Operators change hydraulic heads in the field and plug in five hoses by hand. We need the plate that holds the machine's half of those couplers. There are two large ones, with M24 × 1.5 bulkhead threads and bodies 38 across, and three small ones, M16 × 1.5 and 26 across. All have 10 mm of thread and face forward.

Datum: hull centreline, y rearward, z up from the ground. Your support is the front edge of a deck plate at y = -400, z = 670 to 680, running out to x = -358. The hoses behind are 24 and 12 mm thick and must pass above, below or outside that deck. A lift link swings in front, with its outer face at x = -288, so the couplers must stay outside it. Expect a 300 N push per coupler, mud, and oil on gloves. Yearly need: 60.

Five threaded couplers need a stiff plate that can be reached with a gloved hand. I use a flat 10 mm S355 plate, 120 × 163 mm, laser cut and tapped. Ten millimetres matches the couplers' thread length, so they screw straight in without nuts. The plate is welded to the deck's front edge.

The two large couplers sit at x = -320, z = 650 and 718. Their bodies end at about x = -301, some 12 mm outside the lift link. At those heights one 24 mm hose passes 8 mm under the deck and the other 26 mm above it.

The three small couplers stand in a second column at x = -365, z = 640, 698 and 744, where their hoses run just outside the deck's edge. Staggering the heights keeps at least 14 mm between neighbouring bodies. The corners are rounded by 15 to 30 mm, and every thread keeps at least 8 mm of plate beside it.

The part in CadQuery (millimetres):

```python
"""Coupler plate."""

import cadquery as cq

DECK_FRONT = -400
COUPLERS = {24: [(-320, 650), (-320, 718)], 16: [(-365, 640), (-365, 698), (-365, 744)]}  # thread: places, all outside the lift link

front = cq.Workplane("XZ", origin=(0, DECK_FRONT, 0))

part = (
    front.polyline([(-382, 615), (-262, 615), (-262, 778), (-382, 778)])
    .close()
    .extrude(10)
    .edges("|Y and <X and <Z")
    .fillet(25)
    .edges("|Y and >X")
    .fillet(15)
    .edges("|Y and <X and >Z")
    .fillet(30)
)

for d, places in COUPLERS.items():
    part = part.cut(front.pushPoints(places).circle(d / 2).extrude(10, combine=False))

result = part
```
